Design the driven wheel of a hand-turned string winder.

- Datum: the outer face of a wooden head; z points outward along the wheel's axis.
- A steel plate covers z = 0 to 1.5, and the wheel must not rub on it.
- The driving worm has one right-handed thread of 1.885 mm lead, a 20° pressure angle and a 6.9 mm pitch diameter. Its axis crosses at z = 6.2, 8.25 mm from the wheel's.
- The shaft is 4.6 mm round up to z = 1.7. From there to z = 7.7 it has two flats, 3.8 mm apart. An M2.5 screw with a 5 mm head goes into its end and must clamp the wheel against the step at 1.7.
- Torque from the string: 0.173 N m, always one way.
- Greased, indoors.
- 40,000 a year.

Centre distance and worm leave a pitch diameter of 2 x 8.25 - 6.9 = 9.6 mm. Divided by the thread's lead, its circumference gives 16 teeth of module 0.6.

The string loads a tooth with 0.173 / 0.0048 = 36 N. With a 3.2 mm face the root stress is 36 / (3.2 x 0.6 x 0.295) = 64 MPa, well within free-cutting brass, which also runs well on a steel worm. The teeth lean by the worm's lead angle of 4.97 degrees and are thinned for backlash.

A 7.5 mm hub reaches down to the shaft's step at z = 1.7 and so clears the plate by 0.2 mm. It also lifts the teeth to the worm's height and gives the hob free run-out.

The top face is at z = 7.8, 0.1 mm above the shaft's end, so the screw clamps the wheel and not the shaft. The wheel is turned, broached to 3.88 mm across the flats, and hobbed.

The model, in FreeCAD:

```python
"""Wheel."""

import FreeCAD as App
import Part
from FreeCAD import Vector
from math import atan2, cos, degrees, pi, radians, sin, tan

MODULE, TEETH, PRESSURE, BACKLASH = 0.6, 16, 20, 0.08
WORM_PITCH_D = 6.9
WORM_Z = 6.2
LEAD = pi * MODULE
LEAD_ANGLE = degrees(atan2(LEAD, pi * WORM_PITCH_D))
PLATE_T = 1.5
WHEEL_W, HUB_D, HUB_Z = 3.2, 7.5, PLATE_T + 0.2
WHEEL_TOP = WORM_Z + WHEEL_W / 2
SPIGOT_D = 4.6
FLATS = 3.8
BORE_PLAY = 0.08


def heading(angle):
    return Vector(cos(radians(angle)), sin(radians(angle)), 0)


def wheel_teeth():
    """The involute outline of the wheel, with a tooth on +x."""
    pitch = MODULE * TEETH / 2
    base, root, tip = pitch * cos(radians(PRESSURE)), pitch - 1.25 * MODULE, pitch + MODULE

    def off_middle(r):
        roll = max((r / base) ** 2 - 1, 0) ** 0.5
        return degrees((LEAD / 2 - BACKLASH) / (2 * pitch) + tan(radians(PRESSURE)) - radians(PRESSURE) - roll + atan2(roll, 1))

    edges = []
    for k in range(TEETH):
        middle = 360 * k / TEETH
        rise, fall = ([heading(middle + way * off_middle(r)) * r for r in (root, pitch, tip)] for way in (-1, 1))
        edges += [
            Part.Arc(rise[0], rise[1], rise[2]).toShape(),
            Part.Arc(rise[2], heading(middle) * tip, fall[2]).toShape(),
            Part.Arc(fall[2], fall[1], fall[0]).toShape(),
            Part.Arc(
                fall[0],
                heading(middle + 180 / TEETH) * root,
                heading(middle + 360 / TEETH - off_middle(root)) * root,
            ).toShape(),
        ]
    return Part.Wire(edges)


def flatted(play=0):
    """The shaft's end, with two flats."""
    r, y = (SPIGOT_D + play) / 2, (FLATS + play) / 2
    x = (r**2 - y**2) ** 0.5
    return Part.Face(
        Part.Wire(
            [
                Part.Arc(Vector(x, -y, 0), Vector(r, 0, 0), Vector(x, y, 0)).toShape(),
                Part.LineSegment(Vector(x, y, 0), Vector(-x, y, 0)).toShape(),
                Part.Arc(Vector(-x, y, 0), Vector(-r, 0, 0), Vector(-x, -y, 0)).toShape(),
                Part.LineSegment(Vector(-x, -y, 0), Vector(x, -y, 0)).toShape(),
            ]
        )
    )


twist = degrees(WHEEL_W / 2 * tan(radians(LEAD_ANGLE)) / (MODULE * TEETH / 2))
teeth = wheel_teeth()
rim = Part.makeLoft(
    [
        teeth.rotated(Vector(0, 0, 0), Vector(0, 0, 1), way * twist).translated(
            Vector(0, 0, WORM_Z + way * WHEEL_W / 2)
        )
        for way in (-1, 1)
    ],
    True,
    True,
)
hub = Part.makeCylinder(HUB_D / 2, WORM_Z - HUB_Z, Vector(0, 0, HUB_Z))
bore = flatted(BORE_PLAY).extrude(Vector(0, 0, WHEEL_TOP + 1))

result = rim.fuse(hub).cut(bore)
Part.show(result)
```
